Design the hook that carries one end of a 50 mm lifting pole under a hoisted frame. Each tool has four; we make 20 a year.

Datum is the 16 mm pin it hangs on, between two lugs 17 mm apart that reach 20 mm below the pin. The frame's flat underside is 32 mm above the pin. The pole's axis lies 593 mm below, square to the hook's swing.

- Load must hold the hook shut with no latch or power.
- Empty, it should swing at least 20 degrees each way, then stop.
- The pole leaves on one side, after the frame is lowered by 60 mm at most.
- Nothing may hang lower than 80 mm under the pole's axis.
- The pole also enters endwise from the front, behind a tapered nose, and may find the hook hanging a little aside.

One hook may see 2.5 kN downward. A jammed nose pushes it along the pole with 475 N.

To stay shut under load, the hook needs its seat plumb below the pin. The shank runs straight down to a rounded knee 358 mm below the pin, then slants aside to pass round the pole.

It is laser cut from 15 mm S355, with a reamed eye and ground edges. The band is 45 mm wide. Lifting is easy on it: 2,500 N × 55.5 mm / 5,060 mm³ + 2,500 N / 675 mm² = 31 MPa, before the effect of curvature. The jammed nose sets the thickness: 475 N × 593 mm / 1,275 mm³ = 221 MPa across the eye, where the hole leaves 34 mm of the head's width. The lugs stand 1 mm clear on each side, so the pin takes this moment. S355 yields at 355 MPa.

The seat's radius is 33 mm against the pole's 25. A 4 mm chamfer round its front edge helps guide the nose in. The tip rises 51 mm above the seat's bottom, inside the 60 mm allowed, and the hook ends 70 mm below the pole's axis.

The head is a 50 mm square with 3 mm corners. Those corners meet the frame at about 24 degrees and end the swing, so no separate stop is needed.

The model, in OpenSCAD:

```openscad
// Hook. The seat lies plumb under the pin, so that the load keeps the hook shut; +z is the front.

$fn = 192;
eps = 0.01;

POLE_D = 50;
HOOK_W = 45;
HOOK_T = 15;
HOOK_DROP = 593;
HOOK_KNEE = 358;
HOOK_SEAT_R = 33;
HOOK_KNEE_R = 150;
HOOK_HEAD = 50;
HOOK_FUNNEL = 4;  // the eye starts to yield at 760 N along the pole; the seat is chamfered toward the pole's nose
HOOK_PIN = 16;
HEEL_R = 3;  // the corners of a hook's head meet the cross tube and end its swing
EDGE_BREAK = 0.5;

HOOK_SEAT = [0, -HOOK_DROP - POLE_D / 2 + HOOK_SEAT_R, 0];

r = HOOK_SEAT_R + HOOK_W / 2;
knee_to_seat = -HOOK_SEAT.y - HOOK_KNEE;
slant = asin(r / knee_to_seat);
knee_tangent = HOOK_KNEE_R * tan(slant / 2);

// Too large for the tumbler, it has its cut edges chamfered.
module dressed_plate(t) {
    hull() {
        linear_extrude(t - 2 * EDGE_BREAK, center = true) children();
        linear_extrude(t, center = true) offset(delta = -EDGE_BREAK) children();
    }
}

// cross-section of the bar, with the same chamfers
module section() {
    hull() {
        square([HOOK_W, HOOK_T - 2 * EDGE_BREAK], center = true);
        square([HOOK_W - 2 * EDGE_BREAK, HOOK_T], center = true);
    }
}

// straight bar along -y
module leg(from, to) {
    translate([0, -from, 0])
        rotate([90, 0, 0])
            linear_extrude(to - from) section();
}

// bar bent about the origin
module bend(radius, start, angle) {
    rotate(start)
        rotate_extrude(angle = angle)
            translate([radius, 0]) section();
}

module side() {
    leg(0, HOOK_KNEE - knee_tangent + eps);

    translate([-HOOK_KNEE_R, -HOOK_KNEE + knee_tangent, 0])
        bend(HOOK_KNEE_R, -slant, slant, $fn = 720);

    translate([0, -HOOK_KNEE, 0])
        rotate(-slant)
            leg(knee_tangent - eps, knee_to_seat * cos(slant) + eps);

    translate(HOOK_SEAT) {
        bend(r, 180 - slant, 175 + slant);
        // round tip
        rotate(355)
            translate([r, 0, 0])
                dressed_plate(HOOK_T) circle(d = HOOK_W);
    }

    // head
    dressed_plate(HOOK_T)
        offset(r = HEEL_R)
            square(HOOK_HEAD - 2 * HEEL_R, center = true);
}

difference() {
    side();

    cylinder(d = HOOK_PIN, h = HOOK_T + 2 * eps, center = true);

    translate(HOOK_SEAT + [0, 0, HOOK_T / 2 - HOOK_FUNNEL - 1])
        cylinder(
            r1 = HOOK_SEAT_R - 1,
            r2 = HOOK_SEAT_R + HOOK_FUNNEL + eps,
            h = HOOK_FUNNEL + 1 + eps
        );
}
```
